In a three-tube cable pole, this part sits at the lower end of the middle tube, guides it inside the outer one and makes it stay wherever the hand leaves it. The middle tube is 20 mm outside and 18 mm inside, and its mouth opens to 19 mm over 1.8 mm; its lower end is the datum. The outer tube's bore is 23 mm. Drawn right out, the part must stop against a fixed ring in the outer tube, whose end face spans diameters 20.25 to 22.15 mm, under a tug of 200 N. Pushed shut, it rests on the pole's foot 18 mm below the datum, and the innermost section comes to rest on it 15 mm above. Trapped air must escape. The pole is used wet and gritty. One per pole, 400 a year.

Friction comes from a standard O-ring, 19.5 x 2 mm, which needs no clamp and works at any length. Its groove is 19.7 mm across, so in the 23 mm bore the 2 mm cord has 1.65 mm: a squeeze of about a sixth. The groove is 2.7 mm wide to let the rubber spread. How firmly it holds is to be tried on the first pole.

The head is 22.6 mm across and fills the 18 mm down to the foot, which gives the tube a long guide with 0.2 mm of play a side. Its upper shoulder stands out past the middle tube and meets the stop ring on 63 mm²; 200 N gives 3.2 MPa, easy for PET.

A 17.75 mm spigot goes 15 mm up into the tube and is glued. Less the widened mouth and its own chamfer, 690 mm² carry the tug at 0.29 MPa. A 6 mm bore lets the air through. The part is turned from PET rod, which slides on aluminium without grease and, roughened, holds the glue. Soaked, the head grows by only about 0.05 mm and keeps 0.35 mm of its 0.4 mm of play across. Nylon rod slides as well but does not suit a wet pole: it grows by about 2.5%, so the head would gain 0.57 mm, more than its play, and jam in the outer tube.

CAD program (FreeCAD, mm):

```python
"""Large piston, turned from PET rod. z = 0 is its lower face, 18 mm below the middle tube's lower end; the spigot points up."""

import FreeCAD as App
import Part
from FreeCAD import Vector

TUBES = [(25, 2, 313), (20, 30, 320), (16, 63, 321)]  # diameter, from, to
TUBE_WALL = 1
GLUE = 0.25
BORE_PLAY = 0.4
PISTON_H = 18
SPIGOT_H = 15
RING_CORD = 2


def turned(*points):
    """A solid of revolution about z, from (r, z) points."""
    corners = [Vector(x, 0, z) for x, z in points]
    profile = Part.Face(Part.makePolygon(corners + corners[:1]))
    return profile.revolve(Vector(0, 0, 0), Vector(0, 0, 1), 360)


def spigot_r(k):
    return TUBES[k][0] / 2 - TUBE_WALL - GLUE / 2


PISTON_VENT = 6
GROOVE_Z, RING_GROOVE = 7.5, 2.7


def ring_seat(k):
    """Diameter of the groove in piston k, which squeezes its O-ring by a sixth."""
    return TUBES[k - 1][0] - 2 * TUBE_WALL - 1.65 * RING_CORD


k = 1

r, top = TUBES[k - 1][0] / 2 - TUBE_WALL - BORE_PLAY / 2, PISTON_H + SPIGOT_H
result = turned(
    (PISTON_VENT / 2, 0),
    (r - 0.5, 0),
    (r, 0.5),
    (r, GROOVE_Z),
    (ring_seat(k) / 2, GROOVE_Z),
    (ring_seat(k) / 2, GROOVE_Z + RING_GROOVE),
    (r, GROOVE_Z + RING_GROOVE),
    (r, PISTON_H),
    (spigot_r(k), PISTON_H),
    (spigot_r(k), top - 0.5),
    (spigot_r(k) - 0.5, top),
    (PISTON_VENT / 2, top),
)
Part.show(result)
```
